The robot's top cover frames everything that people reach from above. Datum: x rearward from the nose, y right, z up from the floor.

- Sides: skin 251 mm out at z = 228, leaning in 5 degrees; front at x = 24 there, leaning 8; rear at x = 544, leaning 3.5. A strip's upper face passes z = 512 at x = 67 and climbs at 11.3 degrees.
- Front panel: 199 mm wide, top at z = 665.
- Scanner: 66 mm, at x = 82.
- Filler: 100 mm, at (196, −110), under a loose lid 123 × 329 × 3 mm centred on x = 187.
- Tank lid: x = 298 to 484, y = ±204, corners 16 in front and 96 behind, top edge at z = 665. Fingers lift it at its sides, near x = 405, by tabs 36 mm long that stand 16 mm out, with their feet at z = 636.
- Console: behind the lid, 199 mm wide.
- Lid stay: it stops the open lid. Its block is bonded inside the left wall, at x = 360 to 396 and z = 586 to 614, and pulls on it with 98 N when the lid is pushed.
- Posts at (282.5, ±120): 8 mm spigots above 12 mm shoulders at z = 662, ending at z = 665. They carry the lid's hinges.

Wet hands and spilt water. 200 a year.

One formed sheet of 3 mm black ABS replaces a frame of many pieces. It is vacuum formed, then routed from four sides; the sloping lower edge is cut last.

The top lies at z = 671 in front and ramps down to 665 before the tank lid, level with the lid's edge. A recess 3 mm deep takes the loose filler lid flush, with a 103 mm hole in its floor.

The well for the tank lid leaves 1.5 mm at the sides. Both side walls are scooped down to z = 634 beside it, so fingers reach the lid. The scoops pass 2 mm under its tabs, and leave 56 mm of the left wall's height for the stay's block. A 67 mm cut clears the scanner and opens the front edge, and the rear is left open 200 mm wide for the console.

Two 9 mm holes pass the 8 mm spigots. The sheet rests on their shoulders, so the hinges are clamped on metal, not on the ABS.

The model, in CadQuery:

```python
"""Top surround."""

import math
import cadquery as cq

FAR = 800
BODY = (228, 24, 544, 251, 8, 3.5, 5, 100)
BOW, WALL, SEAM = 900, 3, 0.6
TOP, TOP_REAR, TOP_EDGE = 671, 665, 6
PANEL_HALF, PANEL_TOP, PANEL_R = 100, 665, 4
TRIM_AT = (67, 509)
TRIM_SLOPE = 11.3
TRIM_T = 6
RAMP = (256, 274)
SCOOP = ((296, 690), (296, 634), (444, 634), (463, TOP_REAR), (478, 690))
SCOOP_R = (20, 14)
SCANNER_X = 82
SCANNER_D = 66
LID_R = (16, 96)
LID_HALF = 204
FILLER_X, FILLER_LID, FILLER_AT = 187, (124, 330, 30), (196, -110)
HINGE_X = 293
UPRIGHT_X = 282.5
UPRIGHT_Y = 120
SPIGOT_HOLE = 9
CONSOLE_X = 487.5
FILLER_D = 100


def sin(degrees):
    return math.sin(math.radians(degrees))


def cos(degrees):
    return math.cos(math.radians(degrees))


def tan(degrees):
    return math.tan(math.radians(degrees))


def across(points):
    """A prism over the full width, from its x, z corners."""
    return cq.Workplane("XZ", origin=(0, FAR, 0)).polyline(points).close().extrude(2 * FAR)


def near(x, z):
    return cq.selectors.NearestToPointSelector((x, 0, z))


def extent(form, z, inset=0):
    """Front, rear and half width of a form at height z, then its corner radius and the corners' run from the ends."""
    level, front, rear, half, *leans, core = form
    fall = [(z - level) * tan(lean) + inset / cos(lean) for lean in leans]
    r = half - fall[2] - core
    return front + fall[0], rear - fall[1], half - fall[2], r, BOW - inset - math.sqrt((BOW - inset - r) ** 2 - core ** 2)


def plan(form, z, inset=0):
    """Straight sides, round corners and bowed ends."""
    front, rear, half, r, run = extent(form, z, inset)
    meet = math.degrees(math.asin(form[7] / (BOW - inset - r)))
    corner = [(run - r * cos(a), form[7] + r * sin(a)) for a in (90, 45, meet)]
    bow = [*corner, (0, 0), *((u, -v) for u, v in corner[::-1])]
    p = [(front + u, v) for u, v in bow]
    q = [(rear - u, -v) for u, v in bow]
    return (
        cq.Workplane("XY", origin=(0, 0, z))
        .moveTo(*p[0])
        .threePointArc(p[1], p[2])
        .threePointArc(p[3], p[4])
        .threePointArc(p[5], p[6])
        .lineTo(*q[0])
        .threePointArc(q[1], q[2])
        .threePointArc(q[3], q[4])
        .threePointArc(q[5], q[6])
        .close()
        .val()
    )


def trim_z(x, face=0):
    """Height of the trim's middle at x, or of its upper (1) or lower (-1) face."""
    return TRIM_AT[1] + (x - TRIM_AT[0]) * tan(TRIM_SLOPE) + face * TRIM_T / 2 / cos(TRIM_SLOPE)


def dent(wide, high, r, deep, wall, slope=45):
    """A formed recess with a floor of wide by high, as its outside or its inside has it."""
    grow, rise = wall * tan(slope / 2), deep + 2
    floor, mouth = (
        cq.Sketch().rect(wide + 2 * g, high + 2 * g).vertices().fillet(r + g).reset()
        for g in (grow, grow + rise / tan(slope))
    )
    return (
        cq.Workplane("XY")
        .placeSketch(floor, mouth.moved(cq.Location(cq.Vector(0, 0, rise))))
        .loft(ruled=True)
        .translate((0, 0, -deep - wall))
    )


def top_form(wall):
    """The outside of the top, or the room inside its wall."""
    skin = cq.Solid.makeLoft([plan(BODY, z, wall) for z in (490, 690)], True)
    shift = wall * math.tan(math.atan2(TOP - TOP_REAR, RAMP[1] - RAMP[0]) / 2)
    high, low = (RAMP[0] - shift, TOP - wall), (RAMP[1] - shift, TOP_REAR - wall)
    crest = (
        across([(0, 480), (0, TOP - wall), high, low, (600, TOP_REAR - wall), (600, 480)])
        .edges(near(*high)).fillet(20 - wall)
        .edges(near(*low)).fillet(20 + wall)
    )
    return (
        cq.Workplane(obj=skin)
        .intersect(crest)
        .edges()
        .filter(lambda e: e.BoundingBox().zmin > TOP_REAR - 2 * WALL and e.Length() < 300)
        .fillet(TOP_EDGE - wall)
        .cut(dent(*FILLER_LID, WALL, wall, 30).translate((FILLER_X, 0, TOP)))
    )


under = across([(0, trim_z(0, 1)), (600, trim_z(600, 1)), (600, 470), (0, 470)])

scoop = (
    across(SCOOP)
    .edges(near(*SCOOP[1])).fillet(SCOOP_R[0])
    .edges(near(*SCOOP[2])).fillet(SCOOP_R[1])
)

well = (
    cq.Workplane("XY", origin=(HINGE_X, 0, 650))
    .box(CONSOLE_X - HINGE_X, 2 * (LID_HALF + 1.5), 100, centered=(False, True, False))
    .edges("|Z and <X").fillet(12)
    .edges("|Z and >X").fillet(LID_R[1] + 1.5)
)

openings = (
    cq.Workplane("XY", origin=(0, 0, 650))
    .moveTo(*FILLER_AT).circle((FILLER_D + 3) / 2)
    .moveTo(SCANNER_X, 0).circle((SCANNER_D + 1) / 2)
    .extrude(100)
)

rear_gap = (
    cq.Workplane("XY", origin=(450, 0, 577))
    .box(120, 2 * PANEL_HALF, 150, centered=(False, True, False))
)

front_gap = (
    cq.Workplane("XY", origin=(0, 0, 470))
    .box(110, 2 * PANEL_HALF, PANEL_TOP + SEAM - 470, centered=(False, True, False))
    .edges("|X").fillet(PANEL_R + SEAM)
)

spigots = (
    cq.Workplane("XY", origin=(0, 0, 450))
    .pushPoints([(UPRIGHT_X, -UPRIGHT_Y), (UPRIGHT_X, UPRIGHT_Y)])
    .circle(SPIGOT_HOLE / 2)
    .extrude(300)
)

top = (
    top_form(0)
    .cut(top_form(WALL))
    .cut(well)
    .cut(openings)
    .cut(rear_gap)
    .cut(under)
    .cut(scoop)
    .cut(front_gap)
    .cut(spigots)
)

result = top
```
